The upper half of the air duct round a fan-cooled servo motor. Distances run rearward from the duct's front edge; heights are from the shaft axis.
- Motor: 142 square. M4 standoffs end 102.6 from the axis on the diagonals, at 105.
- A power box with a foot 60 × 66 is centred on top at 75. Two wired sockets follow at 146 and 269, on bases 30 wide whose tops lie at 80.5. The duct must slide off rearward past all three.
- It carries the fan's own M23 socket at 318 (M2.5 screws 22.6 square, 14 mm cable way) and an earth stud.
- A fan plate is screwed to the upper diagonals at 360, and a grille to both sides at 363, with M4 screws.
- The fan draws from the rear and should also get air from above, safe from fingers.
- The lower half joins 40 below the axis.
- Within 105 of the axis, at most 390 long. 1,000 a year.

A closed duct can't be folded on a press brake, so it is made as two open halves that are welded. This one is 1.5 mm DC01, laser cut with all its openings and given four bends. It is 161 wide and 381 long.

Each upper corner is a flat about 17 mm wide between its bends. It lies square to the standoffs and the fan plate's tabs, so plain M4 screws hold both.

For the box, the top is open from the front edge: 71 wide to 110, then a slot 32 wide to 285. Because the opening starts at the edge, the duct slides off past box and sockets with their cables in place. The slot's entry corners are rounded to lead the bases in.

Three slots of 94 × 9 above the fan add about 2,500 mm² of inlet; 9 mm keeps out a 12 mm test finger. The fan's socket gets holes for four clinch nuts, since 1.5 mm of sheet is too thin for a good thread.

The model, in CadQuery:

```python
"""Shroud hood. z runs rearward from its front edge, and y up from the shaft axis. Sizes named *_AT or *_END count from the motor's flange face, 111 ahead of that edge."""

import math
import cadquery as cq

HALF = 71  # half the width of flange, neck and housing
CORNER_CLIP = 11
SOCKET_PORT = 14
SOCKETS_AT = (257, 380, 429)
SOCKET_PITCH = 22.6
SOCKET_THREAD = 2.5
SOCKET_BASE = 30
BASE_SEAM = 1
SHROUD_HALF, SHROUD_AT, SHROUD_END, SHEET, BEND_R = 80.5, 111, 492, 1.5, 1.5
SEAM_Y = -40  # welded and ground flush
CUT_OUT_W, CUT_OUT_END, HOOD_SLOT_W = 71, 221, SOCKET_BASE + 2 * BASE_SEAM
VENT, VENTS_AT = (94, 9), (449, 467, 485)
SPACER_L, SPACER_AT, TAB_SCREW_AT = 10, 216, 471
GRILLE_SCREW_AT = 474
STUD_X, STUD_AT = 30, 425  # flush earth stud in the hood
CLINCH = {2.5: (4.2, 6.3, 1.5), 4: (5.4, 7.9, 2)}  # shank, body, height
CLEARANCE = {2.5: 2.9, 3: 3.4, 4: 4.5, 5: 5.5, 6: 6.6}
CORNERS = (45, 135, 225, 315)
CORNER_R = (2 * HALF - CORNER_CLIP) / math.sqrt(2)
SHROUD_CORNER_R = CORNER_R + SPACER_L + SHEET
SHROUD_FLAT = SHROUD_CORNER_R * math.sqrt(2) - SHROUD_HALF


def polar(r, angle):
    return r * math.cos(math.radians(angle)), r * math.sin(math.radians(angle))


def grid(x, y):
    return [(x / 2, y / 2), (-x / 2, y / 2), (-x / 2, -y / 2), (x / 2, -y / 2)]


def octagon(half, clip):
    c = half - clip
    return [(half, c), (c, half), (-c, half), (-half, c), (-half, -c), (-c, -half), (c, -half), (half, -c)]


SOCKET_SCREWS = grid(SOCKET_PITCH, SOCKET_PITCH)
SHROUD_L = SHROUD_END - SHROUD_AT


def shroud_half(side):
    """The folded section above (1) or below (-1) the seam."""
    clip = SHROUD_HALF - SHROUD_FLAT
    outside = (
        cq.Workplane("XY")
        .polyline(octagon(SHROUD_HALF, clip)).close()
        .extrude(SHROUD_L)
        .edges("|Z").fillet(BEND_R + SHEET)
    )
    inside = (
        cq.Workplane("XY")
        .polyline(octagon(SHROUD_HALF - SHEET, clip - SHEET * (2 - math.sqrt(2)))).close()
        .extrude(SHROUD_L)
        .edges("|Z").fillet(BEND_R)
    )
    keep = (
        cq.Workplane("XY")
        .center(0, SEAM_Y + side * SHROUD_HALF)
        .rect(3 * SHROUD_HALF, 2 * SHROUD_HALF)
        .extrude(SHROUD_L)
    )
    return outside.cut(inside).intersect(keep)


def hood_top():
    """The hood's top face, with x across and y behind the front edge."""
    return cq.Workplane("XZ", origin=(0, SHROUD_HALF, 0))


def hood_cut_out():
    """The opening at the front edge and the slot behind it."""
    end = CUT_OUT_END - SHROUD_AT
    slot = (
        hood_top()
        .rect(HOOD_SLOT_W, 2 * (SOCKETS_AT[1] - SHROUD_AT) + HOOD_SLOT_W)
        .extrude(SHEET)
        .edges("|Y").fillet(3)
    )
    return (
        hood_top()
        .rect(CUT_OUT_W, 2 * end)
        .extrude(SHEET)
        .edges("|Y").fillet(2)
        .union(slot)
        .edges("|Y")
        .edges(cq.selectors.BoxSelector(
            (-HOOD_SLOT_W / 2 - 1, 0, end - 1),
            (HOOD_SLOT_W / 2 + 1, SHROUD_HALF + 1, end + 1),
        ))
        .fillet(3)  # leads the bases into the slot
    )


def hood_holes():
    """Socket port and screws, vents and earth stud."""
    socket = SOCKETS_AT[2] - SHROUD_AT
    return (
        hood_top()
        .pushPoints([(0, socket)]).circle(SOCKET_PORT / 2)
        .pushPoints([(x, socket + y) for x, y in SOCKET_SCREWS]).circle(CLINCH[SOCKET_THREAD][0] / 2)
        .pushPoints([(0, at - SHROUD_AT) for at in VENTS_AT]).slot2D(*VENT)
        .pushPoints([(STUD_X, STUD_AT - SHROUD_AT)]).circle(2)
        .extrude(SHEET)
    )


def side_screws(angle, r, places):
    """Clearance holes through the flat that faces angle, at r from the axis."""
    flat = cq.Plane(origin=(*polar(r, angle), 0), xDir=(0, 0, 1), normal=(*polar(1, angle), 0))
    return (
        cq.Workplane(flat)
        .pushPoints([(at - SHROUD_AT, 0) for at in places])
        .circle(CLEARANCE[4] / 2)
        .extrude(-SHEET)
    )


hood = shroud_half(1).cut(hood_cut_out()).cut(hood_holes())
for a in CORNERS[:2]:
    hood = hood.cut(side_screws(a, SHROUD_CORNER_R, (SPACER_AT, TAB_SCREW_AT)))
for a in (0, 180):
    hood = hood.cut(side_screws(a, SHROUD_HALF, (GRILLE_SCREW_AT,)))

result = hood
```
